This body carries six cutting inserts round a bar and bolts to a spindle, which turns it clockwise seen from above. Heights are from the spindle's flat nose face, positions from the ring's axis.

Below: a 52 h5 spigot, 8.7 mm long, and three M5 × 13 screws (60 degree heads, 7 across) at 120 degrees on a 42 mm circle, reaching 6 mm past the spigot.

Above: triangular inserts, inscribed circle 9.525, 4.1 thick, base 4.5 up and chamfered 0.3 all round. Each hole lies 13.5 out along a radius and 4.76 behind it, so the free side lies on that radius. One M4 × 12 screw, head top 4.07 above the base, must press the insert onto all its seats. Idle corners touch nothing.

A 7 mm bar passes through 3.05 off axis, tilted 20 degrees square to that offset about a point 7.3 up. Each edge takes 300 N. Thin bars chatter. Edges must run within 0.01 mm. We make 1,000 a year.

Run-out matters most, so I start from 450 HB wear steel: nothing warps after cutting. The body is turned, its spigot and flange are ground, and all six pockets are milled in one set-up. An undercut in the shoulder frees the grinding wheel's corner.

Each pocket has a floor and two walls at 60 degrees, with a relief and a flare for the idle corners. A 4 mm slot along the free side takes the chips out. Pockets are spaced 66 and 54 degrees in turn: uneven against chatter, but three like pairs, so balanced.

The tapped hole sits 0.08 mm towards the closed corner, so the screw springs the insert against both walls. A counterbore 3.5 mm deep gives its shank length to bend.

The 18.6 mm bore opens to 25.5 mm below, because the tilted bar reaches 10.25 mm from the axis there. The narrow fingers behind the inserts, 1.7 to 1.0 mm thick, are the weak spot.

CAD program (build123d, mm):

```python
"""Ring body. z = 0 is the spigot's lower end, so the spindle's nose face lies at z = 8.7."""

from math import cos, radians, sin, tan
from build123d import *

SPIGOT_D, SPIGOT_H, SPIGOT_LEAD = 52, 8.7, 0.4  # 52 h5, into the whirling unit's hollow spindle
UNDERCUT_W, UNDERCUT_DEPTH, UNDERCUT_RAMP, UNDERCUT_R = 2, 0.2, 0.8, 0.4  # frees the grinding wheel's corner
FACE_UNDERCUT_W, FACE_UNDERCUT_DEPTH = 2.4, 0.1  # its other leg, in the flange
FLANGE_D, FLANGE_T = 65, 2.3
FLANGE_BEVEL_W, FLANGE_BEVEL_H = 1.2, 0.9
BOSS_D, BOSS_H, BOSS_ROOT_R = 54, 6, 0.5
EDGE_BREAK = 0.15
BORE_D = 18.6
MOUTH_D, MOUTH_H = 25.5, 7.5  # cone that clears an 8 mm bar at 25 degrees of tilt
FLANGE_TOP = SPIGOT_H + FLANGE_T
HEIGHT = FLANGE_TOP + BOSS_H
UNDERCUT_ROOT = Vector(SPIGOT_D / 2 - UNDERCUT_DEPTH, SPIGOT_H + FACE_UNDERCUT_DEPTH)
BOLT_CIRCLE, BOLT_COUNT, BOLT_START = 42, 3, 102.5
COUNTERBORE_D = 7.5
BOLT_HOLE_D, COUNTERBORE_DEPTH = 5.5, 10
SEAT_ANGLE = 60  # cone under all screw heads
BOLT_PLACES = PolarLocations(BOLT_CIRCLE / 2, BOLT_COUNT, BOLT_START).locations
INSERT_IC = 9.525
TIP_REACH = 7.5
POCKET_ANGLES = (47, 113, 167, 233, 287, 353)  # three like pairs: uneven against chatter, yet in balance
CUTTING_D = 12
POCKET_DEPTH, FOOT_R = 3.8, 0.2
SLOT_W, SLOT_BREAK = 4, 0.4
RELIEF_W, RELIEF_REACH, RELIEF_SHIFT = 3.8, 7.5, 0.25  # room for the idle edge in the closed corner
FLARE_START, FLARE_ANGLE = 3.7, 35  # the outer wall turns away from the other idle edge
SCREW_OFFSET = 0.08  # toward the closed corner: the screw springs the insert against both walls
FREE_D, FREE_DEPTH = 4.5, 3.5  # counterbore that gives the screw its length to spring
TAP_DEPTH, TAP_DRILL_DEPTH = 10, 11.1
FLOOR = HEIGHT - POCKET_DEPTH
INSERT_AT = Vector(CUTTING_D / 2 + TIP_REACH, INSERT_IC / 2)
SCREW_AT = INSERT_AT + Vector(0, SCREW_OFFSET)
SCREW_D = 4
SCREW_PITCH = 0.7
TAP_DRILL_D = SCREW_D - SCREW_PITCH


def slope(angle):
    return tan(radians(angle))


def polar(length, angle):
    return Vector(length * cos(radians(angle)), length * sin(radians(angle)))


def pocket_outline():
    """One chip slot along +x, with its pocket, its corner relief and the broken edges of its mouth."""
    corner, neck = INSERT_AT + Vector(0, RELIEF_REACH), Vector((INSERT_IC - RELIEF_REACH) * slope(30), 0)
    flare = INSERT_AT + polar(INSERT_IC / 2, 30) + polar(FLARE_START, -60)
    with BuildSketch() as pocket:
        Rectangle(BOSS_D / 2, SLOT_W, align=(Align.MIN, Align.CENTER))
        Polygon(INSERT_AT + polar(INSERT_IC, 210), Vector(flare.X + flare.Y / slope(FLARE_ANGLE), 0), flare,
                corner + neck, corner - neck, align=None)
        with Locations(INSERT_AT + Vector(-RELIEF_SHIFT, RELIEF_REACH / 2)):
            SlotCenterToCenter(RELIEF_REACH, RELIEF_W, rotation=90)
        with Locations((BOSS_D / 2 - SLOT_BREAK + SLOT_W / 2, 0)):
            RegularPolygon(SLOT_W, 4)
    return pocket.sketch


pocket, pockets = pocket_outline(), [Rot(Z=angle) for angle in POCKET_ANGLES]
with BuildPart() as recess:
    extrude(Pos(Z=FLOOR) * pocket, amount=POCKET_DEPTH)
    fillet(recess.edges().group_by(Axis.Z)[0], FOOT_R)

with BuildPart() as body:
    # Spigot, flange, boss and bore
    with BuildSketch(Plane.XZ) as section:
        Polygon((MOUTH_D / 2, 0), (SPIGOT_D / 2 - SPIGOT_LEAD, 0), (SPIGOT_D / 2, SPIGOT_LEAD),
                (SPIGOT_D / 2, SPIGOT_H - UNDERCUT_W), (UNDERCUT_ROOT.X, SPIGOT_H - UNDERCUT_W + UNDERCUT_RAMP),
                UNDERCUT_ROOT, (UNDERCUT_ROOT.X + FACE_UNDERCUT_W, SPIGOT_H),
                (FLANGE_D / 2 - EDGE_BREAK, SPIGOT_H), (FLANGE_D / 2, SPIGOT_H + EDGE_BREAK),
                (FLANGE_D / 2, FLANGE_TOP - FLANGE_BEVEL_H), (FLANGE_D / 2 - FLANGE_BEVEL_W, FLANGE_TOP),
                (BOSS_D / 2, FLANGE_TOP), (BOSS_D / 2, HEIGHT), (BORE_D / 2, HEIGHT), (BORE_D / 2, MOUTH_H), align=None)
        fillet(section.vertices().sort_by_distance((BOSS_D / 2, FLANGE_TOP))[0], BOSS_ROOT_R)
        fillet(section.vertices().sort_by_distance(UNDERCUT_ROOT)[0], UNDERCUT_R)
    revolve(axis=Axis.Z)

    # Mounting holes
    with Locations(Pos(Z=HEIGHT - COUNTERBORE_DEPTH)), Locations(BOLT_PLACES):
        CounterSinkHole(BOLT_HOLE_D / 2, COUNTERBORE_D / 2, counter_sink_angle=SEAT_ANGLE)

    # Chip slots and pockets
    with Locations(pockets):
        add(recess.part, mode=Mode.SUBTRACT)
    chamfer(body.edges().group_by(Axis.Z)[-1], EDGE_BREAK)

    # Counterbored and tapped holes
    with Locations(pockets), Locations(SCREW_AT + Vector(0, 0, FLOOR)):
        CounterBoreHole(SCREW_D / 2, FREE_D / 2, FREE_DEPTH, TAP_DEPTH)
        Hole(TAP_DRILL_D / 2, TAP_DRILL_DEPTH)

result = body.part
```
